Track rollers guide a welding carriage along a steel band. This part holds one roller's bearings and joins them to the carriage's side frame. Heights are from the band's outer face, along the roller's axis.

- Bearings: two 10 x 22 x 6 mm, at heights 11 to 17 and 31 to 37 mm. The roller goes in from below; its wheel reaches 4 mm.
- The roller's nut needs room up to 48 mm. A pressed cap, 22 mm across, closes the top and holds the upper bearing down; its skirt is 20 mm long.
- Frame: a flat face parallel to the axis and 16 mm from it. It faces the rear on both sides of the carriage, so the block is turned half round from one side to the other; one part must serve both.
- On the side toward the carriage's middle, stay within 15.5 mm of the axis.
- On the outer side, the latch's guide rods stand 10 mm out of the frame's face, 26.4 mm from the axis at the nearest. Above a height of 52 mm the latch's shut lever comes to 20 mm from the axis.
- Load: 340 N on the wheel, square to the frame's face, and 400 N along the axis, either way, in a rare stall of a torch on the pipe.
- Outdoors, with spatter. 400 a year.

One bore takes both bearings and the cap, so they line up without any setting. I mill the block from 6061-T6 and bore it from the top, 22 mm across and 46 mm deep. A 2 mm lip with an 18.5 mm hole stays at the bottom to carry the lower bearing. Nickel plating protects it.

The wheel's groove is about 16 mm below the lower bearing's middle, and the bearings are 20 mm apart. The lower one therefore takes 340 x 36 / 20 = 610 N, which this size bears easily. The lip and the cap take the thrust along the axis.

The block is 32 mm thick, which leaves 5 mm beside the bore, and it ends 15 mm from the axis on the inner side. Two M5 screws pass through it 19 mm from the axis on the outer side, clear of the bearings. Dowel holes in both faces let the same block serve left and right.

The model, in OpenSCAD:

```openscad
// Rear block. It has dowel holes in both faces, and so serves either side.

$fn = 96;
eps = 0.01;

CLEARANCE = 5.5;  // M5
LEAD_IN = 0.5;
// the dowel holes are so much over size, as the dowels are pressed into the frame; the bearings' seat is so much under size
TIGHT = 0.02;
SNUG = 0.01;
BLOCK_Z = [9, 57];
ROLLER_BEARINGS = [11, 31];
B6900 = [10, 22, 6];
BLOCK_HALF = 16;
BLOCK_INNER = -15;
REAR_SCREWS = [[19, 21.5], [19, 33.5]];
REAR_DOWELS = [[19, 13], [19, 42]];

BLOCK_OUTER = 25;
SLOPE_X = 14.5;
SLOPE_DROP = 11;
CORNER_R = 2;

low = BLOCK_Z[0];
high = BLOCK_Z[1];

module drilled(d, depth) {
    translate([0, 0, -eps])
        cylinder(d = d, h = depth + eps);
}

// A seat with its lead-in.
module bored(d, depth) {
    drilled(d, depth);
    translate([0, 0, -eps])
        cylinder(r1 = d / 2 + LEAD_IN + eps, r2 = d / 2, h = LEAD_IN + eps);
}

// Places holes at points (x, z) of the face on side s, going into the block.
module on_y(s, points) {
    for (p = points)
        translate([p[0], s * BLOCK_HALF, p[1]])
            rotate([s * 90, 0, 0])
                children();
}

module outline() {
    turn = atan((BLOCK_OUTER - SLOPE_X) / SLOPE_DROP);
    hull() {
        polygon([[BLOCK_INNER, low], [SLOPE_X, low], [SLOPE_X, high], [BLOCK_INNER, high]]);
        translate([BLOCK_OUTER - CORNER_R, low + CORNER_R])
            circle(CORNER_R);
        translate([BLOCK_OUTER - CORNER_R, high - SLOPE_DROP - CORNER_R * tan(turn / 2)])
            circle(CORNER_R);
    }
}

module roller_seat() {
    translate([0, 0, high])
        rotate([180, 0, 0])
            bored(B6900[1] - SNUG, high - ROLLER_BEARINGS[0]);
    drilled(18.5, high);
}

difference() {
    rotate([90, 0, 0])
        linear_extrude(2 * BLOCK_HALF, center = true)
            outline();
    roller_seat();
    on_y(1, REAR_SCREWS)
        drilled(CLEARANCE, 2 * BLOCK_HALF + eps);
    for (s = [1, -1])
        on_y(s, REAR_DOWELS)
            drilled(3 + TIGHT, 7);
}
```
